On a passenger drone the two front legs are one sprung steel tube, 48 mm in diameter, and a fairing has to fill the inside of the bend on each side without stiffening the spring. Measured from the tube's middle, x outboard and y up in the plane of the legs, the axis runs level to x = 216, bends down through 58.6° at 150 mm radius and goes straight on to a foot at (605, -499); a mounting fork ends at x = 170 and must not be touched. The fairing carries only its own weight, air and vibration, sits in sun and salt spray, must be no thicker than the tube, and is needed 24 times a year, for left and right legs alike.

The piece carries no load, so I print it in PETG and paint it; 24 a year would not repay a mould.

It is a flat web, 24 mm thick, lying in the plane of the legs. Being symmetrical about that plane, it fits either leg when turned round. The web starts at x = 175, 5 mm clear of the fork, and ends at x = 369, beyond the bend.

Its upper side is hollowed to 52 mm, which leaves 2 mm for an elastic adhesive that lets the tube flex underneath. A bond of 0.1 mm along the whole hollow would be too thin for that. At a bending stress of 300 MPa the tube's skin stretches by 0.15%, so along the 258 mm of the hollow it slides by 0.19 mm at each end, nearly twice the thickness of such a bond: the bond would tear, or the web would stiffen the spring. I therefore bond only the middle 60 mm, where the skin slides by 0.045 mm at each end, about 2% of the adhesive's thickness. The web's ends stay free: the tube bends by about 0.5 mm there, which the 2 mm gap allows. At 24 mm of thickness the hollow embraces about 55° of the tube, but with that gap it doesn't locate the web, so 2 mm strips between tube and web hold it at both ends until the adhesive has set, and are then drawn out.

The long free edge has 6 mm chamfers on both faces, and the lower tip is cut flat. Printed on its side, the hollow overhangs by only 27° from vertical and the chamfers by 45°, so no support is needed.

The model, in build123d, leaves out the adhesive and the strips:

```python
"""Leg gusset."""

import math
from functools import cache
from build123d import *

BLACK_D = 50
GUSSET_BOND = 2  # elastic adhesive, on the middle 60 of the hollow only; the ends stay free of the tube
RAIL = 40
FRAME_TOP = 490
RAIL_REAR = 556
CROSS_Y = (-1085, -810, -125, 140, RAIL_REAR - RAIL / 2)
LEG_D = 48
LEG_BEND = 150
FORK_DROP = 38
SKID_ENDS = ((592, -1600), (730, 505))
FRONT_HIP_X, FRONT_FOOT_Y = 300, -1400
REAR_HIP_X, REAR_KNEE = 315, (500, -130)
GUSSET, GUSSET_T, GUSSET_TIP = ((175, -12), (175, -56), (356, -172), (386, -154), (296, -26)), 24, 369
PRINT_EDGE = 1.5
X = Vector(1, 0, 0)
Z = Vector(0, 0, 1)


def at(place, *point):
    """A point of a placed piece."""
    return (place * Pos(*point)).position


def way(place, direction=Z):
    """A direction of a placed piece."""
    return at(place, *direction) - place.position


def frame(origin, x_dir, z_dir):
    z_dir = Vector(z_dir).normalized()
    return Plane(origin, Vector(x_dir) - z_dir * z_dir.dot(Vector(x_dir)), z_dir).location


FRAME_UNDER = FRAME_TOP - RAIL
ARCH_Z = FRAME_UNDER - FORK_DROP
SKID_LINE = (*(Vector(x, y, BLACK_D / 2) for x, y in SKID_ENDS), X)


def on_skid(y):
    return SKID_LINE[0] + (SKID_LINE[1] - SKID_LINE[0]) * ((y - SKID_LINE[0].Y) / (SKID_LINE[1].Y - SKID_LINE[0].Y))


ARCH_Y = (CROSS_Y[0], CROSS_Y[2])
FEET = (on_skid(FRONT_FOOT_Y), on_skid(ARCH_Y[1]))
ARCHES = [frame((0, y, ARCH_Z), X, X.cross(Vector(0, y, ARCH_Z) - foot)) for y, foot in zip(ARCH_Y, FEET)]
ARCH_CORNERS = [[*bends, tuple(at(arch.inverse(), *foot))[:2]] for arch, foot, bends in zip(ARCHES, FEET, ([(FRONT_HIP_X, 0)], [(REAR_HIP_X, 0), REAR_KNEE]))]


def panel(place, corners, t, rounded=(), radius=4):
    """One flat of a sheet; the corners with the given numbers are rounded."""
    with BuildSketch(Plane(place)) as outline:
        Polygon(*corners, align=None)
        if rounded:
            fillet([outline.vertices().sort_by_distance((*corners[k], 0))[0] for k in rounded], radius)
    extrude(outline.sketch, t, dir=way(place))


def arch_path(k):
    right = ARCH_CORNERS[k]
    return [(-x, y) for x, y in right[::-1]] + right


@cache
def arch_body(k, diameter):
    with BuildPart() as body:
        with BuildLine() as path:
            FilletPolyline(*arch_path(k), radius=LEG_BEND)
        for edge in path.edges():
            with BuildSketch(Plane(edge @ 0, x_dir=Z, z_dir=edge % 0)):
                Circle(diameter / 2)
            if edge.geom_type == GeomType.LINE:
                extrude(amount=edge.length)
            else:
                revolve(axis=Axis(edge.arc_center, (edge % 0).cross(edge % 1)), revolution_arc=math.degrees(edge.length / LEG_BEND))
    return body.part


@cache
def make_leg_gusset():
    with BuildPart() as gusset:
        panel(Pos(0, 0, -GUSSET_T / 2), GUSSET, GUSSET_T)
        chamfer(gusset.edges().filter_by(Plane.XY).sort_by(SortBy.LENGTH)[-2:], 6)
        add(arch_body(0, LEG_D + 2 * GUSSET_BOND), mode=Mode.SUBTRACT)
        split(bisect_by=Plane.YZ.offset(GUSSET_TIP), keep=Keep.BOTTOM)
        split(bisect_by=Plane.XZ.offset(-GUSSET[2][1] - PRINT_EDGE), keep=Keep.BOTTOM)
    return gusset.part


result = make_leg_gusset()
```
